A thin crossed roller bearing, 50 × 66 × 8 mm, carries a welding robot's tool flange and has to be held in its housing. Its outer ring sits in a 66 mm bore, 1.5 mm below the housing's front face, and the inner ring is 58 across at its edge. Six M3 screws come through the housing from behind on a 76 mm circle, 7.5 mm proud. Outside them the front face has a groove for a 1.5 mm O-ring, 83.5 mean diameter and 0.85 deep. The flange turns inside on a 55 mm neck with a 55 × 63 × 5 seal, and its rim, 78 mm across, starts 9 mm in front of the face. A 4 mm gauge pin through that rim, 35 below the axis, must find a hole here to mark zero. Tilting load 10 N m; 400 a year.

The bearing runs true only if its outer ring is gripped, so this part must press the ring before it touches the housing. A spigot 1.8 mm long reaches the ring 1.5 below the face, which leaves a gap of 0.3 under the flange. The O-ring fills that gap: 0.85 + 0.3 = 1.15 mm of room squeezes a 1.5 mm cord by 23%.

The spigot is 61 mm inside, so it stays clear of the turning inner ring. The flange is 88 across, to cover the O-ring, and 8 thick. That gives the six M3 screws about 7 mm of thread and holds the seal in a 5.5 mm deep seat, and it still stops 0.7 short of the flange's rim. A tilt of 10 N m puts only about 2 × 10/(6 × 0.038) = 88 N on one screw, so 6061-T6 is ample. It is turned from tube, then drilled, tapped and reamed for the gauge pin.

The model, in build123d:

```python
"""Bearing retainer.

The origin is on the axis at the underside of the flange, 0.3 in front of the housing's face; z points forward, away from the housing, and y up.
"""

import math
from typing import NamedTuple
from build123d import *

class Holes(NamedTuple):
    """A hole pattern that opens toward way ("-y") in the face at level; spots are the other two coordinates."""
    way: str
    level: float
    spots: list
    d: float
    depth: float
    kind: str = "through"  # through, tapped, tapped through, reamed, reamed through
    sink: tuple = ()  # counterbore or spot face above the level: diameter, height
    fine: float = 0  # pitch of a fine thread
    deep: float = 0  # the tap drill goes on to this depth

    @property
    def pitch(self):
        return self.fine or PITCH[self.d]

    @property
    def drilled(self):
        return self.deep or self.depth + (3 * self.pitch if self.kind == "tapped" else 1.5)


def polar(r, angle, centre=(0, 0)):
    return centre[0] + r * math.cos(math.radians(angle)), centre[1] + r * math.sin(math.radians(angle))


def ring(d, count, start=0, centre=(0, 0)):
    return [polar(d / 2, start + 360 * k / count, centre) for k in range(count)]


O = (0, 0)
PITCH = {3: 0.5, 4: 0.7, 5: 0.8, 6: 1, 8: 1.25, 10: 1.5, 12: 1.75, 14: 2}
FIT = 0.04  # a pilot is this much under its H7 seat
BEARING_6 = (50, 66, 8)
RETAINER_SPIGOT = 1.8  # it presses the outer ring, and the retainer's flange stays 0.3 clear of the case
RETAINER_TAPS = Holes("-z", 0, ring(76, 6), 3, 8, "tapped through")
RETAINER_MASTER = Holes("+z", 8, [polar(35, -90)], 4, 5, "reamed", deep=5)
RETAINER = [(61, -RETAINER_SPIGOT, 0.3), (BEARING_6[1] - FIT, -RETAINER_SPIGOT, 0.3), (BEARING_6[1] - FIT, 0), (88, 0, 0.5), (88, 8, 0.8), (63, 8, 0.5), (63, 2.5), (61, 2.5)]


def toward(way):
    return Vector(*(float(way[0] + "1") * (axis == way[1]) for axis in "xyz"))


def plane(axis, level):
    """Sketch plane across an axis; its coordinates are the other two, in the order x, y, z."""
    return {"x": Plane.YZ.offset(level), "y": Plane.XZ.offset(-level), "z": Plane.XY.offset(level)}[axis]


def along(way, level, centre=O, turn=0):
    """Place of a round thing whose z points toward way."""
    face = plane(way[1], level)
    return Plane(face.from_local_coords(centre), face.x_dir, toward(way)).location * Rot(0, 0, turn)


def chamfered(profile):
    """The (diameter, z) points of a turned section, with its chamfers."""
    points, out = [Vector(p[0] / 2, p[1]) for p in profile], []
    for k, (corner, p) in enumerate(zip(profile, points)):
        out += [p + (q - p).normalized() * corner[2] for q in (points[k - 1], points[(k + 1) % len(points)])] if len(corner) > 2 else [p]
    return [(2 * p.X, p.Y) for p in out]


def spun(profile):
    return Solid.revolve(Face(Wire.make_polygon([(d / 2, 0, z) for d, z in chamfered(profile)])), 360, Axis.Z)


class Turned(BasePartObject):
    """A section revolved about an axis."""

    def __init__(self, profile, axis="z", centre=O, mode=Mode.ADD):
        super().__init__(along("+" + axis, 0, centre) * spun(profile), mode=mode)


def places(holes, above=0):
    return [along(holes.way, holes.level, spot) * Pos(0, 0, above) for spot in holes.spots]


def drill(*patterns):
    cuts = []
    for h in patterns:
        top = [(0, h.sink[1]), h.sink, (h.sink[0], 0)] if h.sink else [(0, 0)]
        end = [(0, -h.depth)]
        if "through" not in h.kind:
            pilot = h.d - (h.pitch if h.kind == "tapped" else 0.2)
            end = [*((pilot, -z) for z in sorted({h.depth, h.drilled})), (0, -h.drilled - 0.18 * pilot)]
        hole = spun([*top, (h.d, 0), (h.d, -h.depth), *end])
        cuts += [place * hole for place in places(h)]
    if cuts:
        add(cuts, mode=Mode.SUBTRACT)


def turned(profile, *patterns):
    with BuildPart() as piece:
        Turned(profile)
        drill(*patterns)
    return piece.part


result = turned(RETAINER, RETAINER_TAPS, RETAINER_MASTER)
```
